- Job: the fixed end stop for the turning axis of a floor-standing robot arm. A crash damper on the turret hits it from either side.
- Datum: the middle of a slot floor in the base's cast-iron rim, 280 mm from the turning axis.
- Slot: 44 mm wide along the direction of the blow, 5 mm deep, with one M12 thread at the datum.
- Blow: 30 kN, level, 35 mm above the datum, from one side or the other.
- Each side carries a bought polyurethane buffer, 20 mm across and 8 mm thick, with an M6 stud 6 mm long, centred on the line of the blow.
- Room: the turret's skirt turns at a radius of 261 mm. Once a damper is crushed, the turret's lug passes 53 mm above the datum.
- Abrasive dust and splashing water.
- 400 a year.

The blow sets everything here. At 30 kN and 35 mm up, it tips the block about its edge, 22 mm from the screw, so the screw must hold about 30 × 35 / 22 = 48 kN. One M12 of class 12.9 does that. The slot's flank takes the push itself: 30,000 / (22 × 5) = 273 MPa on the flat between the rounded corners, which C45 steel bears. So does the rim's cast iron, which withstands 600 MPa or more in compression.

The block is milled from flat bar, 28 × 44 × 49 mm, and is 0.04 mm narrower than the slot, so it drops in and still meets the flank at once. Its inner face lies at a radius of 266 mm, 5 mm clear of the skirt. Its top stays 4 mm under the lug. The screw's head is sunk 13 mm, so nothing stands up into that gap. An M6 thread in each side takes a buffer, 35 mm up.

The part in CadQuery (millimetres):

```python
"""Stop block."""

import cadquery as cq

SLIP = 0.04  # comes off the block's width, so that it drops into the slot
PITCH = {3: 0.5, 4: 0.7, 5: 0.8, 6: 1, 8: 1.25, 10: 1.5, 12: 1.75, 16: 2, 20: 2.5}
CLEARANCE = {3: 3.4, 4: 4.5, 5: 5.5, 6: 6.6, 8: 9, 10: 11, 12: 13.5}
COUNTERBORE = {4: 8, 5: 10, 6: 11, 8: 14.5, 10: 17.5, 12: 20}
RIM_TOP = 157
STOP_SIZE, STOP_SLOT, STOP_Z = (28, 44, 49), 5, 187  # the slot's flank takes the blow, and the screw the 48 kN that would tip the block

STOP_HALF = (STOP_SIZE[1] - SLIP) / 2
BUFFER_Z = STOP_Z - RIM_TOP + STOP_SLOT
BUFFER_M, BUFFER_THREAD = 6, 7.5
BUFFER_HOLE = (
    BUFFER_M - PITCH[BUFFER_M],
    BUFFER_M,
    BUFFER_THREAD,
    BUFFER_THREAD + 3 * PITCH[BUFFER_M],
)  # core diameter, major diameter, length of the thread, depth

block = (
    cq.Workplane("XY")
    .box(STOP_SIZE[0], 2 * STOP_HALF, STOP_SIZE[2], centered=(True, True, False))
    .edges("|Z")
    .fillet(3)
    .faces(">Z")
    .workplane(origin=(0, 0, 0))
    .cboreHole(CLEARANCE[12], COUNTERBORE[12], 13)
    .faces("<Y")
    .workplane(origin=(0, 0, BUFFER_Z))
    .cboreHole(*BUFFER_HOLE)
    .faces(">Y")
    .workplane(origin=(0, 0, BUFFER_Z))
    .cboreHole(*BUFFER_HOLE)
)

result = block
```
